In a camera gimbal, a pitch motor on each side must be held out from a cross beam behind it. Taking the pitch axis and the motor's mounting face as datum, the motor has a 54 mm face with four M3 threads on a 40 mm circle; its 30 mm turning flange passes inward through this part to the camera cradle, 7 mm away. The beam's front face is 109 mm behind the axis, with M3 screws coming forward 14 mm apart and 3 mm in from the mounting face, and a rubber stop with an M3 stud stands 29 mm behind the axis. One side carries about 1 kg at 2 g on landing, plus 1.2 N m of peak motor torque. The product needs 400 a year.

Only 7 mm separates motor and cradle, so the arm is a flat plate 6 mm thick that leaves 1 mm for the turning cradle. That also forces the four motor screws to be countersunk on the inner side.

A 54 mm ring with a 31 mm hole carries the motor and clears its flange. A stem 24 mm wide runs back to the beam and ends in two blind M3 threads, 9 mm deep. Weight and torque bend the stem across its width, where it is stiff: about 3.2 N m on a section modulus of 484 mm³ beside the slot is 7 MPa, and the shear adds up to 10 MPa in the two strips there. The slot, 58 × 13 mm, saves weight and leaves 14 mm solid for the end threads. Radii of 14 mm blend ring and stem. The part is milled from 6061 plate, then drilled and tapped in a jig.

CAD program (OpenSCAD, mm):

```openscad
// Pitch arm.

$fn = 96;

JOINT_OUT = 7;
JOINT_PCD = 40;
FLANGE_D = 30;
ROLL_BACK = 124;
LINK_T = 6;
LINK_RING = 58;
LINK_W = 24;
BEAM_T = 8;
LINK_SCREWS = 14;
STOP_AT = 29;
BEAM_Y = ROLL_BACK - JOINT_OUT - BEAM_T;
PITCH = 0.5;  // M3
CLEAR = 3.4;  // M3
eps = 0.01;

// A hole through the link, with an optional 90 degree countersink in its top.
module through_bore(d, sink = 0) {
    translate([0, 0, -eps])
        cylinder(d = d, h = LINK_T + 2 * eps);
    if (sink > 0)
        translate([0, 0, LINK_T - (sink - d) / 2])
            cylinder(r1 = d / 2, r2 = sink / 2 + eps, h = (sink - d) / 2 + eps);
}

// A blind thread along z. Its tap drill goes three pitches deeper.
module blind_bore(d, depth) {
    translate([0, 0, -eps]) {
        cylinder(d = d, h = depth + eps);
        cylinder(d = d - PITCH, h = depth + 3 * PITCH + eps);
    }
}

// A ring that carries a joint, on a stem along x.
module link_outline(length) {
    difference() {
        offset(r = -14) offset(delta = 14)
            union() {
                circle(r = LINK_RING / 2 - 2);
                translate([0, -LINK_W / 2])
                    square([length, LINK_W]);
            }
        circle(r = FLANGE_D / 2 + 0.5);
    }
}

module slot(length, width) {
    hull()
        for (s = [-1, 1])
            translate([s * (length - width) / 2, 0])
                circle(d = width);
}

module pitch_arm_outline() {
    difference() {
        link_outline(BEAM_Y);
        translate([66, 0])
            slot(58, 13);
    }
}

difference() {
    linear_extrude(height = LINK_T)
        pitch_arm_outline();

    // joint screws
    for (a = [45 : 90 : 315])
        rotate([0, 0, a])
            translate([JOINT_PCD / 2, 0, 0])
                through_bore(CLEAR, sink = 6.9);

    // stop
    translate([STOP_AT, 0, 0])
        through_bore(3);

    // beam screws, into the end of the stem
    for (s = [-1, 1])
        translate([BEAM_Y, s * LINK_SCREWS / 2, LINK_T / 2])
            rotate([0, -90, 0])
                blind_bore(3, 9);
}
```
